At the fingertip of a powered glove, a soft air bellows ends blind, and this part ties that end to its seat. All sizes are from the cloth, under the middle of the last land. The land is 10 mm across, with its axis 10.2 mm up. Ahead of it, from 0.55 to 3.65 mm, the bellows has a rounded bead of 11.8 mm. The seat is of TPU, 64 Shore D. It has its floor 1 mm up and runs from 3.8 mm behind to 5.3 mm ahead. It is 15.1 mm wide at its lips, with undercuts 0.5 mm deep below 1.85 mm. Pressure pushes the end forward with 21.5 N, and vacuum pulls it back with up to 11.4 N. The bellows must be replaceable. Production takes 100,000 a year.

The end must be held both ways, yet go in from below without cutting or gluing. ABS is stiff enough for the thrust and still springs as a clip, and at 100,000 a year it is injection moulded.

The rear half is a clip with a 10.1 mm bore and a throat of 8.8 mm, so it snaps over the 10 mm land. Its bore flares by 3° to let the bellows bend. Ahead of it a room 3.5 mm long and 12 mm high takes the bead. A 1.5 mm front wall carries the pressure thrust, and the clip's front face holds the bead against vacuum.

The room is open through both sides and below. Slides can form it there, and the bead can enter. A roof about 1.4 mm thick and two strips beside the slot tie the front wall to the clip. Together they have about 24 mm², so 21.5 N means about 1 MPa on average. Bending of the front wall governs: as a beam 15 mm wide and 1.5 mm thick over a span of 14 mm, with all the thrust in the middle, it bears 21.5 × 14 / 4 = 75 N mm, or 13 MPa. ABS yields at about 40 MPa. Feet with 0.5 mm beads snap into the seat, whose lips give way, as the front wall keeps the feet beside it from springing in.

The model, in CadQuery:

```python
"""Tip cap. Origin level with the cloth, 0.75 mm ahead of the middle of the last land; X points to the fingertip, Z away from the cloth.
It snaps over the last land. Its front wall takes the bellows' thrust, and its clip holds the end bead against the vacuum."""

import math
import cadquery as cq

DRAFT = 0.75
LEAD_IN = 0.4
AXIS_H = 10.2
LAND_D = 10
SEAT_PLAY = 0.1
SEAT_FLARE = 3
THROAT_W = 8.8
COLLAR_L = 7.5
CAP_L, CAP_W, CAP_H, CAP_R, CAP_WALL = 9, 15, 17.6, 4.5, 1.5
WINDOW_L, WINDOW_H, RECESS_L, RECESS_DEEP = 3.5, 12, 5.6, 0.6  # in the sides of the tip cap
BEAD, BEAD_H = 0.5, 0.8  # the holders' snap feet
PAD_FLOOR = 1


def turned(points, at=(0, 0, 0)):
    """A round body about X from points (x, radius)."""
    return (
        cq.Workplane("XY", origin=at)
        .polyline([(points[0][0], 0), *points, (points[-1][0], 0)])
        .close()
        .revolve(360, (0, 0, 0), (1, 0, 0))
    )


def feet(width):
    """A holder's feet, joined across: on each side a lead-in, and the bead that snaps under its pad's lip."""
    y = width / 2
    half = [(y, PAD_FLOOR), (y + BEAD, PAD_FLOOR + BEAD_H / 2), (y + BEAD, PAD_FLOOR + BEAD_H)]
    return (
        cq.Workplane("YZ")
        .polyline([*half, *[(-a, b) for a, b in reversed(half)]])
        .close()
        .extrude(CAP_L / 2, taper=DRAFT)
    )


def holder(width, height, shoulder):
    """The front half of a holder with round shoulders."""
    y = width / 2
    return (
        cq.Workplane("YZ")
        .moveTo(-y, PAD_FLOOR)
        .lineTo(y, PAD_FLOOR)
        .lineTo(y, height - shoulder)
        .tangentArcPoint((y - shoulder, height), relative=False)
        .lineTo(shoulder - y, height)
        .tangentArcPoint((-y, height - shoulder), relative=False)
        .close()
        .extrude(CAP_L / 2, taper=DRAFT)
        .union(feet(width))
    )


def throat():
    """The way in to a holder's seat from below: it narrows from the land's width, so that the holder snaps over the land."""
    half = [(LAND_D / 2 + LEAD_IN, 0), (THROAT_W / 2, AXIS_H - THROAT_W / 2), (THROAT_W / 2, AXIS_H)]
    return (
        cq.Workplane(cq.Plane((0, 0, 0), (0, -1, 0), (-1, 0, 0)))
        .polyline([*half, *[(-a, b) for a, b in reversed(half)]])
        .close()
        .extrude(CAP_L / 2, taper=-DRAFT)
    )


def land_seat(middle, start, end):
    """A holder's bore round the land whose middle lies at x; it flares both ways, so that the bellows can bend."""
    radius = lambda x: (LAND_D + SEAT_PLAY) / 2 + abs(x - middle) * math.tan(math.radians(SEAT_FLARE))
    return turned([(x, radius(x)) for x in sorted({start, min(max(middle, start), end), end})], (0, 0, AXIS_H))


def cap_window(side):
    """One half of the window through the tip cap, with the shallow recess that runs on behind it."""
    front = CAP_L / 2 - CAP_WALL
    plane = cq.Plane((front, side * CAP_W / 2, AXIS_H), (1, 0, 0), (0, -side, 0))
    recess, window = (
        cq.Workplane(plane).center(-length / 2, 0).rect(length, WINDOW_H).extrude(deep, taper=DRAFT)
        for length, deep in ((RECESS_L, RECESS_DEEP), (WINDOW_L, CAP_W / 2))
    )
    return recess.union(window)


def cap_slot():
    """The way up into the window for the bellows' end bead."""
    return (
        cq.Workplane("XY", origin=(CAP_L / 2 - CAP_WALL - WINDOW_L / 2, 0, PAD_FLOOR))
        .rect(WINDOW_L, WINDOW_H)
        .extrude(AXIS_H - WINDOW_H / 2 + LEAD_IN - PAD_FLOOR, taper=DRAFT)
    )


result = (
    holder(CAP_W, CAP_H, CAP_R)
    .mirror("YZ", union=True)
    .cut(throat())
    .cut(land_seat((COLLAR_L - CAP_L) / 2, -CAP_L / 2, 0))
    .cut(cap_window(1))
    .cut(cap_window(-1))
    .cut(cap_slot())
)
```
